A robot's plastic rear hood rests on an upright aluminium rib at each side. This part ties one rib to the frame's bracket, and the hood is screwed to it.

Measure x outwards from the robot's middle, and y rearwards from the bracket's middle. The bracket's flat top runs from y −72 to 72 and out to x 345. The robot's rear deck, 12.3 mm above it, reaches out to x 281. The bracket has M6 threads at (330, ±60) and (295, 0). The rib's inner face is at x 376. The hood lies flat, 8 mm above the bracket, with M5 screws at (305, ±58). On the robot's right side only, a 9 mm switch plunger rises at (330, −26) to feel the hood.

A hand may press down with 200 N at (380, 130). Dust and ammonia get in. One part should serve both sides: 100 a year.

The 8 mm between bracket and hood sets the thickness, so this is a flat plate of 5052-H32, laser cut. A body 144 mm long covers the bracket. A tongue 70 mm wide runs out to x 376, where the rib is welded on.

The hand presses 130 mm behind the middle and twists the tongue with 26 N m, about 19 MPa of shear. Bending at its root adds 9 MPa. The inner corners there have a 10 mm radius.

The hood lies on the plate, so the three M6 screws are countersunk, 13.8 mm across, and their heads sit just below the surface. The M5 holes are tapped in the plate itself.

Only one side has the switch, but the plate has a 12 mm plunger hole at both y −26 and y 26. That makes it symmetrical, and it fits either side turned round.

The model, in CadQuery:

```python
"""Rib plate. y = 0 is its middle, z = 0 lies on the bracket."""

import cadquery as cq

SIDES = (1, -1)  # the two ways along y
REAR_DECK_X = 281
PLATE = 8
BRACKET_X = 345
BRACKET_Y = (476, 620)
HOOD_SWITCH_AT, PLUNGER_OUT, PLUNGER_HOLE = (-310, 522), 20, 12
PLUNGER_AT = (PLUNGER_OUT - HOOD_SWITCH_AT[0], HOOD_SWITCH_AT[1])
RIB_X = 376
RIB_Y = sum(BRACKET_Y) / 2
RIB_SEAM = 70
RIB_SCREWS, RIB_HOLE, RIB_SINK = [(330, RIB_Y - 60), (330, RIB_Y + 60), (295, RIB_Y)], 6.6, 13.8
HOOD_SCREWS = [(305, RIB_Y + s * 58) for s in SIDES]

inner, y, seam = REAR_DECK_X + 1, BRACKET_Y[1] - RIB_Y, RIB_SEAM / 2
half = [(inner, y, 4), (BRACKET_X, y, 6), (BRACKET_X, seam, 10), (RIB_X, seam, 0)]
outline = half + [(u, -v, r) for u, v, r in half[::-1]]

plate = cq.Workplane("XY").polyline([(u, v) for u, v, r in outline]).close().extrude(PLATE)
for u, v, r in outline:
    if r > 0:
        plate = plate.edges("|Z").edges(cq.selectors.NearestToPointSelector((u, v, PLATE / 2))).fillet(r)

result = (
    plate.faces(">Z")
    .workplane(origin=(0, 0, 0))
    .pushPoints([(u, v - RIB_Y) for u, v in HOOD_SCREWS])
    .hole(5)
    .pushPoints([(PLUNGER_AT[0], s * (PLUNGER_AT[1] - RIB_Y)) for s in SIDES])
    .hole(PLUNGER_HOLE)
    .pushPoints([(u, v - RIB_Y) for u, v in RIB_SCREWS])
    .cskHole(RIB_HOLE, RIB_SINK, 90)
)
```
